The open side of a channel-shaped machine column, 72 mm wide and 485 mm high, has to be closed on a benchtop robot that people reach round all day. The column offers M3 threads in its two 7 mm wide edges, 4 and 68 mm from the front and 22, 232 and 444 mm above the lower end; 400 covers a year are needed, nothing hangs on them, and they see only wiping and the odd knock.

A flat plate does this, cut to the column's own outline so that the edges finish flush. The threads sit only 4 mm from the long edges, where raised heads would catch sleeves and hoses, so I use countersunk M3 screws.

They set the thickness. The countersink goes 1.7 mm deep before it meets the 3.4 mm clearance hole: a 1.5 mm sheet would be cut right through, while 3 mm leaves 1.3 mm under the head.

Laser cutting from 5052 sheet needs no tool, and the six holes are drilled and countersunk afterwards. Matt anodising stands up to wiping.

CAD program (build123d, mm):

```python
"""Right column cover, where it sits on the robot: front edge at y = 395, lower end at z = 18, outer face toward +x."""

import math
from typing import NamedTuple
from build123d import *

LEFT = (-1, 0, 0)
SIDES = (-1, 1)
CUT = Mode.SUBTRACT
HALF = 240
BASE_Z = 18
REAR_Y = 467
COLUMN_Y, COLUMN_W, COLUMN_COVER_T = 395, 20, 3
BEAM_Z = 461
BEAM_H = 84
BEAM_TOP = BEAM_Z + BEAM_H / 2
SHEET = 1.5
LANES = (446.5, 451.5, 456.5)  # the last is the y of a hole in the left column's cover
BOX_W = 61.5
BOX_X = (-HALF - COLUMN_W - COLUMN_COVER_T - BOX_W, -HALF - COLUMN_W - COLUMN_COVER_T)
OUTLET_Z = 478
VALVE_T = 20
CAP = "ISO4762"
BUTTON = "ISO7380"
SUNK = "ISO10642"
PITCH = {3: 0.5, 4: 0.7, 5: 0.8, 6: 1.0}
CLEARANCE = {3: 3.4, 4: 4.5, 5: 5.5, 6: 6.6}
COUNTERBORE = {3: 6.2, 4: 8.0, 5: 9.5, 6: 11.0}
CLINCH_HOLE = {3: 4.2, 4: 5.4, 6: 8.7}
WASHER_T = 0.5


class Fixing(NamedTuple):
    """Like screws: standard, thread, length, the thickness that they clamp, and the seats of their heads."""
    kind: str
    d: int
    length: float
    grip: float
    seats: list

    def on(self, *places):
        return self._replace(seats=[place * seat for place in places for seat in self.seats])

    def side(self, sign):
        return self._replace(seats=[seat for seat in self.seats if seat.position.X * sign > 0])

    @property
    def name(self):
        return f"{self.kind} M{self.d}x{self.length}"


def facing(way, points):
    return [Plane(point, z_dir=way).location for point in points]


def both_sides(x, spots):
    """Seats that face outward at -x and +x."""
    return [seat for s in SIDES for seat in facing((s, 0, 0), [(s * x, y, z) for y, z in spots])]


COLUMN_OUT = HALF + COLUMN_W
FLANGE_YS = (COLUMN_Y + 4, REAR_Y - 4)
COLUMN_COVER_SCREWS = Fixing(SUNK, 3, 8, COLUMN_COVER_T, both_sides(COLUMN_OUT + COLUMN_COVER_T, [(y, z) for y in FLANGE_YS for z in (40, 250, 462)]))
BOX_SCREWS = Fixing(BUTTON, 4, 8, SHEET, facing(LEFT, [(BOX_X[1] - SHEET, 418, z) for z in (362, 494)]))
VALVE_SCREWS = Fixing(CAP, 3, 25, WASHER_T + VALVE_T + SHEET, facing(LEFT, [(BOX_X[1] - SHEET - VALVE_T - WASHER_T, 450.5, OUTLET_Z + s * 10) for s in SIDES]))


def block(x, y, z, mode=Mode.ADD):
    """A box between two values on each axis; one number is a size about the origin."""
    spans = [sorted(v) if isinstance(v, (tuple, list)) else (-v / 2, v / 2) for v in (x, y, z)]
    with Locations(tuple((a + b) / 2 for a, b in spans)):
        Box(*(b - a for a, b in spans), mode=mode)


def rod(d, z, places=((0, 0),), mode=Mode.ADD):
    """Cylinders from z[0] to z[1] along the z of each place."""
    with Locations(*places), Locations((0, 0, (z[0] + z[1]) / 2)):
        Cylinder(d / 2, abs(z[1] - z[0]), mode=mode)


def drill(places, d, depth):
    rod(d, (-depth, 0), places, CUT)


def pass_holes(fixing, sunk=0.0):
    """Clearance holes, with a counterbore of that depth or the countersink for their heads."""
    drill(fixing.seats, CLEARANCE[fixing.d], fixing.grip)
    if sunk:
        rod(COUNTERBORE[fixing.d], (0, sunk), fixing.seats, CUT)
    if fixing.kind == SUNK:
        with Locations(*fixing.seats):
            Cone(0, 1.12 * fixing.d, 1.12 * fixing.d, align=(Align.CENTER, Align.CENTER, Align.MAX), mode=CUT)


def tap_holes(fixing, through=0.0):
    """Tapped holes: through that thickness, or blind with room for the tap."""
    mouths, pitch = [seat * Pos(0, 0, -fixing.grip) for seat in fixing.seats], PITCH[fixing.d]
    thread = through or math.ceil(2 * (fixing.length - fixing.grip + 1.5 * pitch)) / 2
    drill(mouths, fixing.d, thread)
    if not through:
        drill(mouths, fixing.d - pitch, thread + 2 * pitch)


def clinch_holes(fixing, thickness):
    drill([seat * Pos(0, 0, -fixing.grip) for seat in fixing.seats], CLINCH_HOLE[fixing.d], thickness)


s = 1

with BuildPart() as part:
    block((s * COLUMN_OUT, s * (COLUMN_OUT + COLUMN_COVER_T)), (COLUMN_Y, REAR_Y), (BASE_Z, BEAM_TOP))
    pass_holes(COLUMN_COVER_SCREWS.side(s))
    if s < 0:  # only the left column's cover, which carries a box of air fittings; skipped here
        clinch_holes(BOX_SCREWS, COLUMN_COVER_T)
        tap_holes(VALVE_SCREWS, COLUMN_COVER_T)
        drill(facing(LEFT, [(BOX_X[1], LANES[2], OUTLET_Z)]), 7, COLUMN_COVER_T)

result = part.part
```
